This spring powers a tool balancer. It sits between a fixed core of 17 mm diameter and a drum that turns round it, in a cup 16.4 mm wide. Ribs in the cup leave 76 mm across for the turns; the wall behind them is 83 mm across, which gives the outer hook its room. The core has a slot 0.8 mm wide whose floor lies 5 mm from the axis and whose centreline runs 1.425 mm to one side of it. The slot's lip on the axis side is cut down to 7.7 mm above the axis, over a width of 0.8 mm, to bed the strip's bend. The drum has a lug 1.8 mm thick and 6.5 mm long, set along the tangent with its centreline 39 mm from the axis. With the tool parked, the torque must be 640 N mm. Pulling the tool down winds the spring 5.5 turns further, and the torque may grow by no more than 250 N mm. Two more turns can follow by accident and must not wind it solid. It is greased at assembly. The yearly number is 50,000.

A soft rate means a long strip, and the cup sets how much fits. I use spring steel 16 mm wide, which leaves 0.4 mm in the cup, and 0.45 mm thick. At 4,040 mm long its rate is 2π × 206,000 × 16 × 0.45³ / (12 × 4,040) = 39 N mm a turn, so the torque grows by 214 N mm over 5.5 turns.

Stress is 6 × 640 / (16 × 0.45²) = 1,185 MPa parked and about 1,580 MPa at full travel. That calls for strip hardened and tempered to about 2,000 MPa, wound cold; strip that is only hard-rolled would take a set. The strip fills 4,040 × 0.45 / 4,309 = 42% of the space between core and ribs; after the two extra turns an estimated 2 remain before it is solid.

Both ends are hooks, since a hole would weaken the strip. The inner end is a leg that stops 0.1 mm above the slot's floor, and the strip then lies tight on the core for three quarters of a turn. The outer end turns back 180° round the lug. Both bends have a 1.25 mm centreline radius, and the ends are annealed to take them.

CAD program (CadQuery, mm):

```python
"""Spiral spring, as it sits with the tool parked: wound 16.4 turns up from its free form."""

import cadquery as cq

CORE_D = 17
SLOT_FLOOR = 5
CUP_R = 38
LUG_L = 6.5
STRIP_T, STRIP_W, CURL_R = 0.45, 16, 1.25
SPIRAL_TURNS = 27
SPIRAL_FROM, SPIRAL_TO = (CORE_D + STRIP_T) / 2, CUP_R - STRIP_T / 2


def spiral_path():
    """From the leg in the arbor's slot tight round the core, then outward in half circles to the hook round the drum's lug."""
    step = (SPIRAL_TO - SPIRAL_FROM) / SPIRAL_TURNS
    path = (
        cq.Workplane("XY")
        .moveTo(CURL_R, SLOT_FLOOR + 0.1)
        .lineTo(CURL_R, SPIRAL_FROM - CURL_R)
        .tangentArcPoint((0, SPIRAL_FROM), relative=False)
        .tangentArcPoint((SPIRAL_FROM, 0), relative=False)
    )
    for k in range(SPIRAL_TURNS):
        r = SPIRAL_FROM + (k + 1) * step
        path = path.tangentArcPoint((-r, 0), relative=False).tangentArcPoint((r, 0), relative=False)
    hook = path.tangentArcPoint((SPIRAL_TO + 2 * CURL_R, 0), relative=False)
    return hook.lineTo(SPIRAL_TO + 2 * CURL_R, -LUG_L / 2).wire()


path = spiral_path()

result = (
    cq.Workplane("XZ", origin=(CURL_R, SLOT_FLOOR + 0.1, 0))
    .rect(STRIP_T, STRIP_W)
    .sweep(path, transition="transformed")
)
```
